Please design the inner end shield of a servo motor. It holds the rear bearing and the resolver. Datum: shaft axis, z from the motor's mounting face, y up.

- Housing: bore 96 H7; four 13 mm pockets at radius 50 on the diagonals, floor z 61; M4 threads at radius 52.
- Bearing 28 × 8, z 39.5 to 47.5, sliding; wave spring behind it, in 1.6 mm.
- Rotor recess round the bearing: 40 bore, floor z 37.5, mouth z 44.5.
- Winding board: bore 57, rear face z 53.6.
- Resolver: 36.98 diameter, front face z 51; clamp seat z 63.6, M3 at radius 23.5, at 30°, 150° and 270°.
- Also at z 63.6: M3 at (−19.8, −19.7) and (22, −17.4) for sockets; M4 earth screw at (−31.8, 6.8).
- Leads: two bundles from the top at x ±15; winding leads from the front, below the shaft, with sockets up to 17.2 × 6.4 mm end-on.

Loads: 198 N radial, 67 N spring. 6,000 a year.

Bearing and resolver share an axis, so one part carries both: an A380 die casting with turned seats.

A 35 mm hub reaches forward to z 39, into the rotor's recess, with 1.5 mm to its floor. The bearing seat is 28.01 mm, so the outer ring slides under the spring. A shoulder at z 49.1 leaves the spring its 1.6 mm, which opens to about 2 mm as the spring takes up the axial play. Behind a 22 mm web opening lies the 37 mm resolver pocket, with its floor at z 51.

The plate is 3 mm thick and its rim is turned to 95.99 for the housing. Four ears, 4.5 mm thick, sit in the pockets and take the screws. Their rims are turned together with the resolver's pocket and then hold the part while the bearing seat is bored, so both run true.

Two open notches at the top keep power and signal leads apart. A 35 × 12 mm hatch below passes the winding's sockets. The bosses for clamp, sockets and earth are all faced at z 63.6 in one cut. The metal stays bare, so the earth lug makes contact.

The part in FreeCAD (millimetres):

```python
"""Rear shield."""

import math
import FreeCAD as App
import Part
from FreeCAD import Vector

STOCK = 0.4  # on machined faces
DRAFT = 1.5  # short outer walls
CORE_DRAFT = 2  # short inner walls
CHAMFER = 0.5
REGISTER_PLAY = 0.01  # of flange and shield in the housing, off the male part
RIB_T = 3
BODY = 106.5
REAR_BORE = 96
POCKET_R = 50
SEAT_Z = 61
SHIELD_SCREW_R = 52
M3_DEPTH = 8
LENGTH = 74
STACK_Z = 23
REAR_BEARING, REAR_BEARING_Z = (12, 28, 8, 17.1), 39.5  # 6001
BEARING_FLOAT = 0.01
WAVE_H = 1.6
SHIELD_T, SHIELD_HUB_D, SHIELD_HUB_Z, SHIELD_WEB_BORE = 3, 35, 39, 22
SHIELD_BOSS_D, SHIELD_BOSS_Z = 44, 47.5
EAR_D, EAR_T, SHIELD_RIB_H = 12.5, 4.5, 2.4
EAR_RIM_D, FACED_R = 111, 39  # both are turned with the resolver's pocket; the rims hold the shield while its bearing seat is bored
PLATE_Z = SEAT_Z - STOCK  # rear face of the shield's plate
WINDOW_X, WINDOW_W, WINDOW_Y, WINDOW_R = 13.5, 18, 24.5, 3
HATCH_AT, HATCH_W, HATCH_H = (3.5, -33.7), 35, 12  # the stator's leads come through here with their sockets
EARTH_AT, EARTH_BOSS = (-31.8, 6.8), 10
RESOLVER_D = 37
RESOLVER_Z = 51
RESOLVER_SHOULDER = 13
CLAMP_SCREW_R = 23.5
CLAMP_ANGLE = 30
CLAMP_NIP = 0.4
CLAMP_Z = RESOLVER_Z + RESOLVER_SHOULDER - CLAMP_NIP
CLAMP_BOSS = 7
PHASE_PLUG = (3, 1, 3, 9.9, 4.4, 7.5, 6.5)
SENSOR_PLUG = (2, 1, 2, 5, 3, 5, 5)
PHASE_SOCKET, SENSOR_SOCKET = (17, 213, 36, -1), (14, 335, 33.5, 1)  # length, angle and radius of its place, and the way it opens round the axis
SOCKET_WALL = 0.65
SOCKET_PLAY = 0.05
SOCKET_EAR_W = 5.8
SOCKET_EAR_X = -11
METRIC = {3: (0.5, 2.5, 3.4, 5.5, 2.5), 4: (0.7, 3.3, 4.5, 7, 3)}
DRILL_POINT = 140
Z_AXIS = Vector(0, 0, 1)


def tan(degrees):
    return math.tan(math.radians(degrees))


def polar(r, degrees):
    return r * math.cos(math.radians(degrees)), r * math.sin(math.radians(degrees))


def ring_of(r, count, first=0):
    return [polar(r, first + 360 * k / count) for k in range(count)]


POCKETS = ring_of(POCKET_R, 4, 45)
SHIELD_SCREWS = ring_of(SHIELD_SCREW_R, 4, 45)
CLAMP_SCREWS = ring_of(CLAMP_SCREW_R, 3, CLAMP_ANGLE)
SPRING_Z = REAR_BEARING_Z + REAR_BEARING[2]


def outline(corners):
    """A closed wire through (point, corner radius)."""
    count = len(corners)
    bends = []
    for k, (at, radius) in enumerate(corners):
        if radius > 0:
            back = (corners[k - 1][0] - at).normalize()
            ahead = (corners[(k + 1) % count][0] - at).normalize()
            half = back.getAngle(ahead) / 2
            run = radius / math.tan(half)
            middle = at + (back + ahead).normalize() * (radius / math.sin(half) - radius)
            bends.append((at + back * run, middle, at + ahead * run))
        else:
            bends.append((at,))
    edges = []
    for k, bend in enumerate(bends):
        if len(bend) == 3:
            edges.append(Part.Arc(*bend).toShape())
        edges.append(Part.LineSegment(bend[-1], bends[(k + 1) % count][0]).toShape())
    return Part.Wire(edges)


def turned(*points):
    """A solid of revolution, from (r, z) or (r, z, corner radius)."""
    section = outline([(Vector(p[0], 0, p[1]), p[2] if len(p) == 3 else 0) for p in points])
    return Part.Face(section).revolve(Vector(0, 0, 0), Z_AXIS, 360)


def rectangle(x, y, w, h, r, z):
    """A rectangle centred on (x, y), with rounded corners."""
    return outline([(Vector(x + i * w / 2, y + j * h / 2, z), r) for i, j in ((-1, -1), (1, -1), (1, 1), (-1, 1))])


def tapered_block(x, y, w, h, r, z, height, taper):
    inset = height * tan(taper)
    return Part.makeLoft([rectangle(x, y, w, h, r, z),
                          rectangle(x, y, w - 2 * inset, h - 2 * inset, max(r - inset, 0), z + height)], True, True)


def tapered_boss(at, d, height, taper, way=1):
    """A round boss on the plate's rear face, upward or downward."""
    return Part.makeCone(d / 2, d / 2 - height * tan(taper), height, Vector(*at, PLATE_Z), Z_AXIS * way)


def through_hole(at, d):
    return Part.makeCylinder(d / 2, LENGTH - STACK_Z, Vector(*at, STACK_Z))


def drilled_depth(d, depth):
    """Depth of the tap drill's tip under a thread of that depth."""
    pitch, drill = METRIC[d][:2]
    return depth + 2.5 * pitch + drill / 2 / tan(DRILL_POINT / 2)


def tapped_hole(d, depth):
    """A blind thread from z = 0 downward."""
    pitch, drill = METRIC[d][:2]
    return turned((0, 0), (d / 2, 0), (d / 2, -depth), (drill / 2, -depth), (drill / 2, -depth - 2.5 * pitch), (0, -drilled_depth(d, depth)))


def socket_place(plug, long, angle, r, way):
    """Frame of a socket on the shield: its mouth at the origin, opening toward +x."""
    return (App.Placement(Vector(*polar(r, angle), CLAMP_Z), App.Rotation(Z_AXIS, angle + 90 * way))
            * App.Placement(Vector((long - plug[6]) / 2, 0, 0), App.Rotation()))


def socket_ear(plug, way):
    return SOCKET_EAR_X, way * (plug[3] / 2 + SOCKET_PLAY + SOCKET_WALL + SOCKET_EAR_W / 2 + 0.1)


PHASE_PLACE, SENSOR_PLACE = socket_place(PHASE_PLUG, *PHASE_SOCKET), socket_place(SENSOR_PLUG, *SENSOR_SOCKET)
SOCKET_SCREWS = [tuple(place.multVec(Vector(*socket_ear(plug, socket[3]), 0)))[:2]
                 for place, plug, socket in ((PHASE_PLACE, PHASE_PLUG, PHASE_SOCKET), (SENSOR_PLACE, SENSOR_PLUG, SENSOR_SOCKET))]


def shield_casting():
    front, top, edge = PLATE_Z - SHIELD_T, CLAMP_Z + STOCK, REAR_BORE / 2 + STOCK
    seat, pocket, web = REAR_BEARING[1] / 2 - STOCK, RESOLVER_D / 2 - STOCK, SHIELD_WEB_BORE / 2 - STOCK
    shoulder, floor, hub, boss = SPRING_Z + WAVE_H - STOCK, RESOLVER_Z + STOCK, SHIELD_HUB_D / 2, SHIELD_BOSS_D / 2
    shield = turned(
        (seat, SHIELD_HUB_Z - STOCK), (hub, SHIELD_HUB_Z - STOCK), (hub + 0.4, SHIELD_BOSS_Z, 1), (boss, SHIELD_BOSS_Z, 1), (boss + 0.4, front, 1.5),
        (edge, front), (edge + 0.15, PLATE_Z), (boss + 0.3, PLATE_Z, 1), (boss, top), (pocket, top), (pocket - 0.35, floor, 0.8),
        (web, floor), (web - 0.15, shoulder), (seat - 0.3, shoulder, 0.8))
    # ways for the power and the feedback leads
    windows = [tapered_block(x, WINDOW_Y + REAR_BORE / 4, WINDOW_W, REAR_BORE / 2, WINDOW_R, front, SHIELD_T, 2 * CORE_DRAFT)
               for x in (-WINDOW_X, WINDOW_X)]
    hatch = tapered_block(*HATCH_AT, HATCH_W, HATCH_H, WINDOW_R, front, SHIELD_T, 2 * CORE_DRAFT)
    shield = shield.cut(windows + [hatch])

    ears = [tapered_boss(at, EAR_D, EAR_T + STOCK, 2 * DRAFT) for at in POCKETS]
    rib = tapered_block((boss + POCKET_R) / 2 - 3, 0, POCKET_R - boss - 3, RIB_T + 0.5, 0, PLATE_Z, SHIELD_RIB_H, 2 * CORE_DRAFT)
    ribs = [rib.rotated(Vector(0, 0, 0), Z_AXIS, 45 + 90 * k) for k in range(4)]
    bosses = [tapered_boss(EARTH_AT, EARTH_BOSS, top - PLATE_Z, 2 * DRAFT)]
    bosses += [tapered_boss(at, CLAMP_BOSS, top - PLATE_Z, 2 * DRAFT) for at in SOCKET_SCREWS + CLAMP_SCREWS]
    bosses += [tapered_boss(at, CLAMP_BOSS, PLATE_Z - RESOLVER_Z - 1, CORE_DRAFT, -1) for at in CLAMP_SCREWS]
    return shield.fuse(ears + ribs + bosses).removeSplitter()


seat, pocket, web = (REAR_BEARING[1] + BEARING_FLOAT) / 2, RESOLVER_D / 2, SHIELD_WEB_BORE / 2
edge, front, shoulder, top = (REAR_BORE - REGISTER_PLAY) / 2, PLATE_Z - SHIELD_T, SPRING_Z + WAVE_H, CLAMP_Z
shield = shield_casting()
shield = shield.cut(turned(  # bearing seat and resolver pocket
    (0, STACK_Z), (SHIELD_BOSS_D / 2, STACK_Z), (SHIELD_BOSS_D / 2, SHIELD_HUB_Z), (seat + CHAMFER, SHIELD_HUB_Z), (seat, SHIELD_HUB_Z + CHAMFER), (seat, shoulder),
    (web, shoulder), (web, RESOLVER_Z), (pocket, RESOLVER_Z), (pocket, top - CHAMFER), (pocket + CHAMFER, top),
    (FACED_R, top), (FACED_R, LENGTH), (0, LENGTH)))
shield = shield.cut(turned(  # register, and the ears' seat and rims
    (edge - 3 * CHAMFER, front - 2 * CHAMFER), (edge, front + CHAMFER), (edge, SEAT_Z), (EAR_RIM_D / 2, SEAT_Z), (EAR_RIM_D / 2, LENGTH),
    (BODY, LENGTH), (BODY, front - 2 * CHAMFER)))
holes = [through_hole(at, METRIC[4][2]) for at in SHIELD_SCREWS]
holes += [tapped_hole(3, M3_DEPTH).translated(Vector(x, y, top)) for x, y in CLAMP_SCREWS]
holes += [through_hole(at, 3) for at in SOCKET_SCREWS]
holes.append(through_hole(EARTH_AT, 4))

result = shield.cut(holes).removeSplitter()
Part.show(result)
```
